A servo keeps a drone's parcel cradle level by pushing on a short lever. The lever is clamped between the cradle's side rail and the flange of its pivot shaft.

Take the pivot axis as origin, y up, and z outward from the rail's outer face. The rail is 2 mm thick and its lower edge lies at y −27. The shaft's flange, 28 mm across, sits on the lever at z 4. Its 8 mm pilot passes through the lever into the rail, and three M3 studs come through on a 20 mm circle, one of them straight down. The link turns on a shoulder screw at y −34, standing on the same plane z 4. Under its shoulder the screw has a 1.5 mm neck, then M3 thread to 7 mm depth.

Peak push from the link is 630 N, either way, across the lever. Play here shows up as a nodding parcel. 50 a year.

The lever has to be stiff and hold one small thread under a reversing load, so I mill it from 7075 aluminium and anodise it.

Its outline runs from a 14 mm radius at the pivot, matching the shaft's flange, to 7 mm round the link's screw. At the lowest stud hole the push has a 24 mm arm: 630 N × 24 mm = 15.1 N m on a section 24 mm wide and 4 mm thick, or about 38 MPa.

Four millimetres would leave the link's screw only 2.5 mm of thread below its neck. Under the rail there is room behind the lever, so from y −28 down it is 6 mm thick, which gives 4.5 mm of thread. The step stays 1 mm clear of the rail's edge, so the lever still lies flat on the rail.

The centre hole is 8.2 mm for the pilot, and the stud holes are 3.4 mm.

With those clearances the studs keep the lever from turning on the rail only by friction, and that isn't enough. The peak push makes 630 N × 34 mm = 21.4 N m about the pivot; three M3 studs at about 1.5 kN each, with friction of 0.2 on a 10 mm radius, hold 9 N m. The lever would slip 0.2 mm either way at the studs, which is 0.7 mm at the link's screw, and the parcel would nod. So I also glue the lever to the rail: roughen and degrease both faces, spread toughened epoxy over the whole contact, and tighten the studs while it is wet. On the 28 mm round alone the peak then asks about 6 MPa of the glue, 5 from the moment and 1 from the push itself, and the glue is good for 20 or so. Release wax on the shaft's pilot lets the shaft come out again, but a worn lever is replaced together with its rail.

CAD program (CadQuery, mm):

```python
"""Link lever. Its face on z = 0 is glued to the rail."""

import math
import cadquery as cq

CLEAR = {3: 3.4, 4: 4.5}
RAIL_T = 2
BEARING = (8, 16, 5)  # 688
LEVER_T, LEVER_END, LEVER_STEP = 4, 7, 6  # under the rail, from LEVER_STEP above its pin, a lever is thicker by the rail
STUB_FLANGE = (28, 4)
STUB_SCREWS = (20, 3, 270)
PILOT_HOLE = BEARING[0] + 0.2
LEVER = 34
LINK_THREAD = 3
thread = LINK_THREAD

# A face round two circles, with straight flanks
head = STUB_FLANGE[0] / 2
ny = (LEVER_END - head) / LEVER
nx = math.sqrt(1 - ny**2)
arm = (
    cq.Workplane("XY", origin=(0, 0, -RAIL_T))
    .moveTo(head * nx, head * ny)
    .threePointArc((0, head), (-head * nx, head * ny))
    .lineTo(-LEVER_END * nx, LEVER_END * ny - LEVER)
    .threePointArc((0, -LEVER - LEVER_END), (LEVER_END * nx, LEVER_END * ny - LEVER))
    .close()
    .extrude(LEVER_T + RAIL_T)
)

rail = (
    cq.Workplane("XY")
    .box(2 * LEVER, 2 * LEVER, RAIL_T, centered=(True, False, False))
    .translate((0, LEVER_STEP - LEVER, -RAIL_T))
)
arm = arm.cut(rail)

diameter, count, first = STUB_SCREWS
top = cq.Workplane("XY", origin=(0, 0, LEVER_T))
arm = arm.copyWorkplane(top).pushPoints([(0, 0)]).hole(PILOT_HOLE)
arm = arm.copyWorkplane(top).polarArray(diameter / 2, first, 360, count).hole(CLEAR[3])
arm = arm.copyWorkplane(top).pushPoints([(0, -LEVER)]).hole(thread)

result = arm
```
